A motor's twelve coils are wound straight onto the stator's teeth. At the front end something must keep the wire off the iron and stop the coils from slipping inward or outward.

Heights are measured forward from the iron's end face, radii from the motor's axis.
- Teeth: 14 wide, 30° apart, from the bore at radius 51 to the yoke at 76; at the bore each spreads into a shoe 23 wide, whose back lies at radius 53.5
- Slot linings, 0.5 thick, stand 3 out of the slots beside each tooth
- Coil: 1.25 mm wire under tension; the winding builds up 5.7 at radius 55 and 11.2 at radius 75.5
- Rotor: radius 50.1, turning
- Front bearing's steel retainer: reaches out to radius 52.5, near face at height 11.75; its screw heads reach out to radius 50 and back to height 7.75
- Bracket around it: eight bosses reach in to radius 79.5, first at 22.5°; walls at 81.7; ribs from height 19
- About 100 °C, with varnish; flame-retardant
- 12,000 a year

One moulding serves all twelve teeth, so it goes on in a single move and its saddles keep their pitch. PBT with 30% glass, grade V0, stays stiff under wire tension when hot and meets the flame demand.

Each tooth gets a saddle 4 high, with its upper edges rounded 1 for the wire. It is 13.9 wide, just inside the tooth's flanks, so the linings can pass.

The coil is low at the bore and high at the yoke, and the two stops follow it. At the bore a lip 11 high stands above 4 + 5.7 = 9.7, and stays 0.75 short of the bearing's retainer. At the yoke a twelve-sided wall 16.5 high stands above 4 + 11.2 = 15.2. That wall is 1.75 thick at the iron and 1.35 at its top, and clears the bracket's bosses by about 1. It has 0.7° of draft. Gates on the outer wall leave the face on the iron flat.

The part in CadQuery (millimetres):

```python
"""Front insulator."""

import math
import cadquery as cq

SLOTS, BORE_D = 12, 102
HALF_PITCH = 180 / SLOTS
TOOTH_W, TOOTH_ROOT = 14, 76
SHOE_BACK = 53.5
SLOT_R = 1
SADDLE_T, SADDLE_R = 4, 1
INSULATOR_WALL, INSULATOR_H, FRONT_LIP_H = 1.8, 16.5, 11


def tan(angle):
    return math.tan(math.radians(angle))


def polygon(apothem, radius):
    """A rounded polygon with one side per slot and a flat on +x."""
    corner = apothem / math.cos(math.radians(HALF_PITCH))
    return cq.Sketch().regularPolygon(corner, SLOTS, HALF_PITCH).vertices().fillet(radius)


def trapezoid(width, height, angle, radius):
    """A trapezoid standing on the x axis, with its top corners rounded."""
    return (
        cq.Sketch()
        .push([(0, height / 2)])
        .trapezoid(width, height, angle)
        .reset()
        .vertices(">Y")
        .fillet(radius)
    )


lip_h = FRONT_LIP_H

ease = 0.05
across = trapezoid(TOOTH_W - 2 * ease, SADDLE_T, 89, SADDLE_R)
saddle = (
    cq.Workplane("YZ")
    .workplane(offset=BORE_D / 2 + 1)
    .placeSketch(across)
    .extrude(TOOTH_ROOT - BORE_D / 2)
)

lean = lip_h * tan(1)
lip = cq.Workplane("YZ").placeSketch(trapezoid(TOOTH_W + 8, lip_h, 85, 3)).extrude(BORE_D)
lip = (
    cq.Workplane("XZ")
    .polyline([
        (BORE_D / 2 + 0.3, 0),
        (SHOE_BACK, 0),
        (SHOE_BACK - lean, lip_h),
        (BORE_D / 2 + 0.3 + lean, lip_h),
    ])
    .close()
    .revolve(360, (0, 0), (0, 1))
    .intersect(lip)
)
saddle = saddle.union(lip)

wall = polygon(TOOTH_ROOT + INSULATOR_WALL, SLOT_R + INSULATOR_WALL)
inside = polygon(TOOTH_ROOT + ease + INSULATOR_H * tan(0.7), SLOT_R)
insulator = (
    cq.Workplane("XY")
    .placeSketch(wall)
    .extrude(INSULATOR_H, taper=0.7)
    .cut(
        cq.Workplane("XY")
        .workplane(offset=INSULATOR_H)
        .placeSketch(inside)
        .extrude(-INSULATOR_H, taper=0.7)
    )
)
for i in range(SLOTS):
    insulator = insulator.union(saddle.rotate((0, 0, 0), (0, 0, 1), i * 360 / SLOTS))

result = insulator
```
